- The lower half of a toy car's tail, which carries its drive, battery and electronics.
- Datum: the tail's hinge; X forward, Z up.
- Hinge arm: a fork, 4.8 thick about Z 0, prongs at Y ±12 to 17; screws at X -21.5 and -29.5, Y ±14.5. The folding drive brings 0.63 N·m through it, a leaning hand more.
- Hinge drum, whose tang this arm is: radius 13.5 about the hinge. Guards of radius 18.1 stand still round its ends, at Y -20.7 to -8.5 and 15.3 to 20.7, while the tail turns.
- Upper shell: meets at Z 9; screw bosses at (-31, ±21.8, 24) and (-106.2, ±9.5, 10.5).
- Two wheel gearboxes, axles at X -75.5, Z 1.5, their low parts outside Y ±29. Their motors reach inward above Z 6, at X -60.5 (left) and -90.5 (right). Screw feet at Z 12.5: left (-45.7, 18.5), (-75.5, 15); right (-105.3, -18.5), (-75.5, -15).
- Battery 57.4 x 50.6 x 14.5, centred at X -67.2, top at Z 2, put in from below; stowage for a connector 7 mm thick.
- Door: two tabs at X -34.5, Y ±14; M2.5 screw at X -101.2, used at every charge and kept in the door by a washer behind it, 4.8 across and 0.6 thick.
- Circuit board at Z 26, screws (-42, ±10.5). Slide switch at X -30.3, worked from below.
- Two 15 mm rollers at X -121, Z 7.5, outside Y ±24.3.
- 100,000 a year.

The battery comes in from below, and gearboxes, board and switch from above, so the floor becomes a wall between them. A bay is sunk upward into the tray, with 1.6 mm walls and 0.4 mm over the battery, and its roof is the deck for the motors. In front, a pocket goes 8 mm higher for the connector and its leads.

It is one ABS moulding with 1.8 mm outer walls. Gearbox feet, board and switch each get a post at their own height, so all are screwed down from above. Both sides are open at the axles for the gearboxes. A short post behind each motor stops it from backing out.

Ribs 1.4 mm thick lie beside the hinge's fork and end in the front screw posts, so its moment passes to the upper shell as well. A thread cut in plastic would wear with a screw used at every charge, so that post takes a brass insert, pressed in from above against a shoulder. Ears at the rear hold the rollers' stubs in bores that need side pins.

The model, in CadQuery:

```python
"""Tail chassis."""

import math
import cadquery as cq

NOSE_FOLD, TAIL_FOLD = 46, 40  # degrees from the straight line, as it stands
NOSE_EYE = (114.4, 17.9)
WALL, DRAFT, PIN_DRAFT = 1.8, 1, 0.6
PILOT_D = 1.84
CLEAR_D = 2.6
BOSS_D, WELL_D, WELL_BORE, WELL_FLOOR, WELL_PILOT = 4.8, 7.4, 5, 1.6, 0.8
BELLY_Z = -3.8
ROLLER_R = 9.7
STUB_SEAT_D = 2
EAR_IN = 21.2
DRUM_R = 13.5
TANG_END = 26
TANG_T = 4.8
TANG_Y = 15
PRONG_END, PRONG_Y, TANG_SCREWS = 32, (12, 17), [(21.5, 14.5), (29.5, 14.5)]
TANG_PLAY, TANG_RIB, TANG_RIB_Z = 0.15, 1.4, 6
GUARD_Y = 20.7
GUARD_ROOM = 18.5
GUARD_BAND = 5.4
GUARD_DEPTH = 12.2
TAIL_SEAM = 9
TAIL_Y = 29.5
TAIL_SHOULDER = (-27.5, 20.2)
TAIL_SHOULDER_R = 18.8
TAIL_PLAN = [(-44, 28), (-48.5, 37.4, 3), (-100, 37.4, 4), (-107.5, 24, 3), (-113, 24, 3)]
TAIL_SCREWS = [(-31, 21.8, 24), (-106.2, 9.5, 10.5)]
AXLE_X = -75.5
AXLE_Z = 1.5
TAIL_ROLLER_X, TAIL_ROLLER_R, TAIL_EAR_Y = -121, 7.5, (19.6, 24)  # white rollers behind the drive wheels
DOOR_X = (-98.5, -34.5)
DOOR_SCREW_X = -101.2
TAB_Y = 14
TAB_W = 5
DOOR_SCREW = (2.5, 10)
RETAINER = (2, 4.8, 0.6)
INSERT = (3.5, 4)
INSERT_Z = BELLY_Z - WELL_FLOOR + DOOR_SCREW[1]
BAY_Y, BAY_Z, BAY_WALL = 26.2, 2.4, 1.6
POCKET, POCKET_Z, LEAD_D, LEAD_X = (-47.2, -36.3, -24.4, 15), 10.6, 1.4, -38.4
POWER_SWITCH = (-30.3, 3.5)
POWER_HOLES = 9.2
BOARD_Z = 26
BOARD_POST = (-42, 10.5)
BOARD_REST = (-63.5, -15)  # a rib that props the circuit board behind its screws
DRIVE_MOTOR = (15, 13.7)
MOTOR_Y = 21.6
CASE_Y = (29, 33.5, 35.1)
CASE_LUGS = [(29.8, 18.5), (0, 15)]
CASE_LUG_Z = 11
CAN_L = 25
REAR_BOSS = (10, 2.3)
SHAFT_D = 2


def tan(degrees):
    return math.tan(math.radians(degrees))


def polar(centre, radius, degrees):
    return (centre[0] + radius * math.cos(math.radians(degrees)), centre[1] + radius * math.sin(math.radians(degrees)))


def bearing(a, b):
    return math.degrees(math.atan2(b[1] - a[1], b[0] - a[0]))


def swung(point, degrees, to=(0, 0)):
    """A point of a side view, turned about its origin, which then lies at to."""
    return polar(to, math.hypot(*point), bearing((0, 0), point) + degrees)


HINGE_Z = ROLLER_R - swung(NOSE_EYE, -NOSE_FOLD)[1]
TAIL_ROLLER = (TAIL_ROLLER_X, (TAIL_ROLLER_R - HINGE_Z) / math.cos(math.radians(TAIL_FOLD)) - TAIL_ROLLER_X * tan(TAIL_FOLD))
UP = (0, 0, 1)
DOWN = (0, 0, -1)
AHEAD = (1, 0, 0)
SIDES = (1, -1)


def outline(corners, inset=0.0, z=0.0):
    """The edges at height z through corners (x, y) or (x, y, radius), moved in by inset."""
    points = [cq.Vector(c[0], c[1], z) for c in corners]
    way = math.copysign(1, sum(a.cross(b).z for a, b in zip(points, points[1:] + points[:1])))
    rounds = []
    for k, corner in enumerate(corners):
        come, go = (points[k] - points[k - 1]).normalized(), (points[(k + 1) % len(points)] - points[k]).normalized()
        inward = cq.Vector(-come.y - go.y, come.x + go.x, 0) * (way / (1 + come.dot(go)))
        at, half = points[k] + inward * inset, come.getAngle(go) / 2
        radius = corner[2] - math.copysign(1, come.cross(go).z * way) * inset if len(corner) > 2 else 0
        if radius > 0.15:
            crown = at + (go - come).normalized() * (radius * (1 / math.cos(half) - 1))
            rounds.append((at - come * (radius * math.tan(half)), crown, at + go * (radius * math.tan(half))))
        else:
            rounds.append((at,))
    edges = []
    for here, after in zip(rounds, rounds[1:] + rounds[:1]):
        if len(here) == 3:
            edges.append(cq.Edge.makeThreePointArc(*here))
        edges.append(cq.Edge.makeLine(here[-1], after[0]))
    return edges


def both(half):
    """The whole of a plan whose left half is given."""
    return half + [(x, -y, *r) for x, y, *r in reversed(half) if y]


def oblong(x0, x1, y0, y1):
    return [(x0, y0), (x1, y0), (x1, y1), (x0, y1)]


def leaning_side(low, high):
    """The face between an edge of a prism's lower outline and the same edge of its upper one."""
    if low.geomType() == "LINE":
        points = [low.startPoint(), low.endPoint(), high.endPoint(), high.startPoint()]
        return cq.Face.makeFromWires(cq.Wire.makePolygon(points, close=True))
    centre, up = low.arcCenter(), cq.Vector(*UP)
    turn = math.degrees(low.Length() / low.radius())
    middle = bearing(centre.toTuple(), low.positionAt(0.5).toTuple())
    cone = cq.Solid.makeCone(low.radius(), high.radius(), high.startPoint().z - centre.z, centre, up, turn)
    return cq.Workplane(obj=cone.rotate(centre, centre + up, middle - turn / 2)).faces("%CONE").val()


def prism(corners, start, end, lean=0, inset=0.0, level=None):
    """An extrusion along Z whose sides lean in toward its end. It has the outline's size at level, or at its start."""
    if not lean:
        wire = cq.Wire.assembleEdges(outline(corners, inset, start))
        return cq.Workplane(obj=cq.Solid.extrudeLinear(wire, [], cq.Vector(0, 0, end - start)))
    neutral = start if level is None else level
    slope = math.copysign(1, end - start) * tan(lean)
    low, high = (outline(corners, inset + (z - neutral) * slope, z) for z in sorted((start, end)))
    faces = [cq.Face.makeFromWires(cq.Wire.assembleEdges(edges)) for edges in (low, high)]
    faces += [leaning_side(a, b) for a, b in zip(low, high)]
    return cq.Workplane(obj=cq.Solid.makeSolid(cq.Shell.makeShell(faces)))


def across(corners, inset=0.0):
    """The same along Y, from a side view (x, z)."""
    return prism(corners, -80, 80, inset=inset).rotate((0, 0, 0), AHEAD, 90)


def turned(profile, at=(0, 0, 0), axis=UP):
    """A revolve of corners (radius, height) about an axis through at."""
    plane = cq.Plane(origin=at, xDir=AHEAD, normal=cq.Vector(*AHEAD).cross(cq.Vector(*axis)))
    return cq.Workplane(plane).polyline(profile).close().revolve(360, (0, 0, 0), (0, 1, 0))


def rod(at, axis, d, length, lean=0):
    """A cylinder from at along axis, which leans in toward its far end."""
    return turned([(0, 0), (d / 2, 0), (d / 2 - length * tan(lean), length), (0, length)], at, axis)


def boss(at, axis, length):
    """A screw boss whose end lies at at, and which thickens along axis."""
    r = BOSS_D / 2
    return turned([(0, 0), (r - 0.3, 0), (r, 0.3), (r + length * tan(PIN_DRAFT), length), (0, length)], at, axis)


def pilot(at, axis, depth):
    """The hole of a thread-forming screw, with its lead-in."""
    r = PILOT_D / 2
    return turned([(0, 0), (r + 0.3, 0), (r, 0.3), (r - depth * tan(PIN_DRAFT), depth), (0, depth)], at, axis)


def well(at, axis, depth):
    """A hollow post, on whose end at at a boss stands in a pilot recess; its foot lies depth along axis."""
    r, bore = WELL_D / 2, WELL_BORE / 2
    return turned([(0, 0), (bore, 0), (bore + 0.15, -WELL_PILOT), (r, -WELL_PILOT), (r + depth * tan(PIN_DRAFT), depth), (0, depth)], at, axis)


def well_hole(at, axis, depth):
    """The screw's way through that post."""
    r, bore = CLEAR_D / 2, WELL_BORE / 2
    return turned([(0, 0), (r, 0), (r, WELL_FLOOR), (bore, WELL_FLOOR), (bore + depth * tan(PIN_DRAFT), depth), (0, depth)], at, axis)


def paired(places):
    return [(x, side * y, *rest) for x, y, *rest in places for side in SIDES]


def hinge_plan(way, reach):
    """Room for a drum out to reach, and for its guards on both sides of it."""
    right, left = GUARD_DEPTH - GUARD_Y + 0.4, GUARD_Y - GUARD_BAND - 0.3
    return [(way * x, y) for x, y in ((0, -EAR_IN), (GUARD_ROOM, -EAR_IN), (GUARD_ROOM, right), (reach, right), (reach, left), (GUARD_ROOM, left), (GUARD_ROOM, EAR_IN), (0, EAR_IN))]


def drum_room(way):
    """The same in a belly's floor."""
    return prism(hinge_plan(way, DRUM_R + 0.9), TAIL_SEAM + 1, BELLY_Z - 1, DRAFT, level=BELLY_Z)


def tang_fork(way):
    """The plan of a drum's tang beyond the guards."""
    inner, outer = PRONG_Y
    return [(way * x, *rest) for x, *rest in both([(GUARD_ROOM, outer), (PRONG_END, outer), (PRONG_END, inner), (TANG_END, inner, 1)])]


def tang_fittings(way, reach):
    """Ribs on a belly's floor that locate the drum's tang and carry its moment out to reach, the room between them, and the holes for its screws."""
    (inner, outer), floor, seat = PRONG_Y, BELLY_Z + 1, -TANG_T / 2
    frame = [prism(oblong(*sorted((way * TANG_END, way * (TANG_END + TANG_RIB))), -inner, inner), floor, 0, DRAFT)]
    for side in SIDES:
        y0, y1 = sorted((side * (outer + TANG_PLAY), side * (outer + TANG_PLAY + TANG_RIB)))
        frame.append(prism(oblong(*sorted((way * (GUARD_ROOM + 0.5), way * reach)), y0, y1), floor, TANG_RIB_Z, PIN_DRAFT, level=seat))
    neck = prism(oblong(*sorted((0, way * (GUARD_ROOM + 1))), -TANG_Y - 1, TANG_Y + 1), seat, 1)
    fork = prism(tang_fork(way), seat, 1, -PIN_DRAFT, -TANG_PLAY)
    return frame, [neck, fork, *(rod((way * x, y, BELLY_Z), UP, CLEAR_D, WALL) for x, y in paired(TANG_SCREWS))]


def stub_hole(at, span, side):
    """The seat of a stub axle's knurl, which goes in from outside up to its shoulder."""
    r = (STUB_SEAT_D - 0.03) / 2
    return turned([(0, span[0] - 0.5), (r, span[0] - 0.5), (r, span[1] - 0.2), (r + 0.3, span[1] + 0.1), (0, span[1] + 0.1)], (at[0], 0, at[1]), (0, side, 0))


TAIL_FRONT = TAIL_SHOULDER[0] + TAIL_SHOULDER_R + 0.4


def tail_tray(inset=0.0):
    plan = [(TAIL_FRONT, TAIL_Y), (-44.7, TAIL_Y), *TAIL_PLAN[1:]]
    side = [(TAIL_FRONT + 3, 2.2), (-DRUM_R - 0.7, BELLY_Z, 2), (-109.4, BELLY_Z), (-116, 3.6), (-116, 20), (TAIL_FRONT + 3, 20)]
    return prism(both(plan), TAIL_SEAM + bool(inset), BELLY_Z - 1, DRAFT, inset, TAIL_SEAM).intersect(across(side, inset))


def bay(grow=0.0):
    """The battery's room, open below."""
    return prism(oblong(DOOR_X[0] + 1.7, DOOR_X[1] - 1.7, -BAY_Y, BAY_Y), BELLY_Z + (1 if grow else -1), BAY_Z + grow, DRAFT, -grow, BELLY_Z)


def pocket(grow=0.0):
    """The room over the bay in which the battery's connector and its leads are stowed."""
    return prism(oblong(*POCKET), BAY_Z + (0.5 if grow else -1), POCKET_Z + grow, PIN_DRAFT, -grow, BAY_Z)


def on_drive(side, x, y):
    """A point of the left or right drive's plan in the tail's."""
    return (AXLE_X + side * x, side * y)


def chassis_hollows():
    """What is sunk into the chassis from below."""
    x, _ = POWER_SWITCH
    posts = [rod((px, py, POCKET_Z - 1), UP, 4.4, 7.4, PIN_DRAFT) for px, py in paired([BOARD_POST])]
    wells = [well_hole(place, DOWN, place[2] - BELLY_Z) for place in paired(TAIL_SCREWS)]
    panel = prism(oblong(x - 3, x + 3.5, -11, 11), BELLY_Z - 1, BELLY_Z + 0.5)
    tabs = [prism(oblong(DOOR_X[1] - 2.2, DOOR_X[1] + 0.2, side * TAB_Y - TAB_W / 2 - 0.2, side * TAB_Y + TAB_W / 2 + 0.2), BELLY_Z - 1, 1, PIN_DRAFT, level=BELLY_Z) for side in SIDES]
    nip = prism(oblong(LEAD_X - LEAD_D / 2 + 0.05, LEAD_X + LEAD_D / 2 - 0.05, -LEAD_D, 3), POCKET_Z - 1, POCKET_Z + BAY_WALL)  # grips the socket's leads, which go in at its round end
    r, seat, back, shoulder = DOOR_SCREW[0] / 2 + 0.1, RETAINER[1] / 2 + 0.2, BELLY_Z + RETAINER[2] + 0.2, INSERT_Z - INSERT[1]
    door = turned([(0, BELLY_Z - 1), (seat, BELLY_Z - 1), (seat, back), (r + 0.4, back), (r, back + 0.6), (r, shoulder), (0, shoulder)], (DOOR_SCREW_X, 0, 0))
    return [bay(), pocket(), nip, rod((LEAD_X, 3.4, POCKET_Z - 1), UP, 2.8, BAY_WALL + 1), *posts, *wells, panel, *tabs, door]


def chassis_openings():
    """What runs right through the chassis: the drum's room, the gearboxes' and the switch's knob."""
    x, _ = POWER_SWITCH
    cuts = [oblong(x - 1.8, x + 1.8, -3.3, 3.3)]
    cuts += [oblong(AXLE_X - 12.7, AXLE_X + 12.7, *sorted((side * (CASE_Y[0] - 0.3), side * 45))) for side in SIDES]
    return [drum_room(-1), *(prism(cut, TAIL_SEAM + 1, BELLY_Z - 1, DRAFT, level=BELLY_Z) for cut in cuts)]


def tail_ear(side):
    (x, z), (y0, y1) = TAIL_ROLLER, sorted(side * y for y in TAIL_EAR_Y)
    root, r = TAIL_PLAN[-1][0] + 3, 3.6
    top, low = polar(TAIL_ROLLER, r, 70), polar(TAIL_ROLLER, r, 240)
    ear = (
        cq.Workplane("XZ")
        .moveTo(*top)
        .threePointArc((x - r, z), low)
        .lineTo(root - 1.2, BELLY_Z + 2.6)
        .lineTo(root, BELLY_Z + 2.6)
        .lineTo(root, TAIL_SEAM)
        .lineTo(root - 4, TAIL_SEAM)
        .close()
        .extrude(80, both=True)
    )
    return ear.intersect(prism(oblong(x - 9, root + 5, y0, y1), z + 6, BELLY_Z, PIN_DRAFT, level=z))


frame, tang_holes = tang_fittings(-1, 1.5 - TAIL_SCREWS[0][0])  # its ribs end in the front wells
roof, floor = BAY_Z + BAY_WALL, BELLY_Z + 1

part = tail_tray()
for side in SIDES:
    part = part.union(tail_ear(side))
part = part.cut(tail_tray(WALL))
for piece in [bay(BAY_WALL), pocket(BAY_WALL), *frame]:
    part = part.union(piece)
for place in paired(TAIL_SCREWS):
    part = part.union(well(place, DOWN, place[2] - floor))
part = part.union(rod((DOOR_SCREW_X, 0, INSERT_Z), DOWN, 2 * INSERT[0], INSERT_Z - floor, -PIN_DRAFT))
r = INSERT[0] / 2 - 0.02
part = part.cut(turned([(0, -INSERT[1]), (r, -INSERT[1]), (r, -0.3), (r + 0.3, 0), (0, 0)], (DOOR_SCREW_X, 0, INSERT_Z)))
x, y = BOARD_REST
part = part.union(prism(oblong(x - 0.6, x + 0.6, y - 2, y + 2), roof - 1, BOARD_Z, PIN_DRAFT, level=BOARD_Z))
for side in SIDES:
    x, y = BOARD_POST[0], side * BOARD_POST[1]
    part = part.union(turned([(0, POCKET_Z + 1), (3.6, POCKET_Z + 1), (3.5, 18.4), (BOSS_D / 2 + 0.1, 19), (BOSS_D / 2, BOARD_Z), (0, BOARD_Z)], (x, y, 0)))
    part = part.cut(pilot((x, y, BOARD_Z), DOWN, 7.4))
    places = [(*on_drive(side, *lug), AXLE_Z + CASE_LUG_Z) for lug in CASE_LUGS] + [(POWER_SWITCH[0], side * POWER_HOLES, POWER_SWITCH[1])]
    for place in places:
        base = roof - 1 if DOOR_X[0] < place[0] < DOOR_X[1] else floor
        part = part.union(boss(place, DOWN, place[2] - base))
        part = part.cut(pilot(place, DOWN, min(7.4, place[2] - base - 0.2)))
    x, y = on_drive(side, DRIVE_MOTOR[0], MOTOR_Y - CAN_L - REAR_BOSS[1] - 0.9)
    part = part.union(prism(oblong(x - 3.5, x + 3.5, y - 0.65, y + 0.65), roof - 1, AXLE_Z + DRIVE_MOTOR[1] - SHAFT_D, PIN_DRAFT, level=DRIVE_MOTOR[1]))  # stops the motor's rear boss, below its shaft
    part = part.cut(stub_hole(TAIL_ROLLER, TAIL_EAR_Y, side))
for hollow in chassis_hollows() + chassis_openings() + tang_holes:
    part = part.cut(hollow)

result = part
```
